Feed pellets fall down a chute against the stainless back wall of a feed column, and some land on the trough's rear rim instead of in its bowl. We want a piece on that wall that throws them clear.

From the wall's front face and the floor: the trough's rim tops out at 910 mm and stands out 31 mm. The chute is 123 mm deep inside. It is 209 mm wide at a height of 1,010 mm and narrows evenly to 154 mm at its lower end, 925 mm up. At least 50 mm of the depth must stay open for the feed.

Pellets must not rest on the piece, where they would rot, and it can't be reached for cleaning once the column is built. The load is only falling feed, in small portions. Make 400 a year.

A single bent flap is enough. It is 2 mm 304, like the wall, laser-cut and folded once. The upright leg, 200 × 30 mm, is spot-welded to the wall above a height of 1,010 mm, so no screw heads catch feed.

The flap is 85 mm long and leans out 40° from the wall. That is 50° from level, steep enough for pellets to slide off. Its edge ends about 942 mm up and 56 mm out, 25 mm beyond the trough's rim. Some 66 mm of the chute's depth stays open in front of it.

The flap narrows from 200 to 158 mm, because the chute does too: 209 mm at the fold and 165 mm at the flap's end. That leaves 3 to 5 mm at each side.

The part in CadQuery (millimetres):

```python
"""Deflector. Throws the feed clear of the trough's back wall.

Origin on the column wall's front face, amid the top of the fold, 1,010 mm above the floor; Y points up, Z out from the wall.
"""

import math

import cadquery as cq

SHEET = 2  # the fold has an inside radius of one thickness
DEFLECTOR_W = 200
DEFLECTOR_TIP = 158
DEFLECTOR_LEG = 30
DEFLECTOR_L = 85
DEFLECTOR_ANGLE = 40

axis_z = 2 * SHEET
sin, cos = math.sin(math.radians(DEFLECTOR_ANGLE)), math.cos(math.radians(DEFLECTOR_ANGLE))

leg = cq.Workplane("XY").box(DEFLECTOR_W, DEFLECTOR_LEG, SHEET, centered=(True, False, False))

fold = (
    cq.Workplane("XZ")
    .moveTo(0, SHEET / 2)
    .rect(DEFLECTOR_W, SHEET)
    .revolve(DEFLECTOR_ANGLE, (0, axis_z, 0), (-1, axis_z, 0))
)

# the plane of the flange: origin amid the fold's end, Y outward
flap_plane = cq.Plane(
    origin=(0, -axis_z * sin, axis_z * (1 - cos)),
    xDir=(-1, 0, 0),
    normal=(0, sin, cos),
)
flap = (
    cq.Workplane(flap_plane)
    .polyline([
        (-DEFLECTOR_W / 2, 0),
        (DEFLECTOR_W / 2, 0),
        (DEFLECTOR_TIP / 2, DEFLECTOR_L),
        (-DEFLECTOR_TIP / 2, DEFLECTOR_L),
    ])
    .close()
    .extrude(SHEET)
)

result = leg.union(fold).union(flap)
```
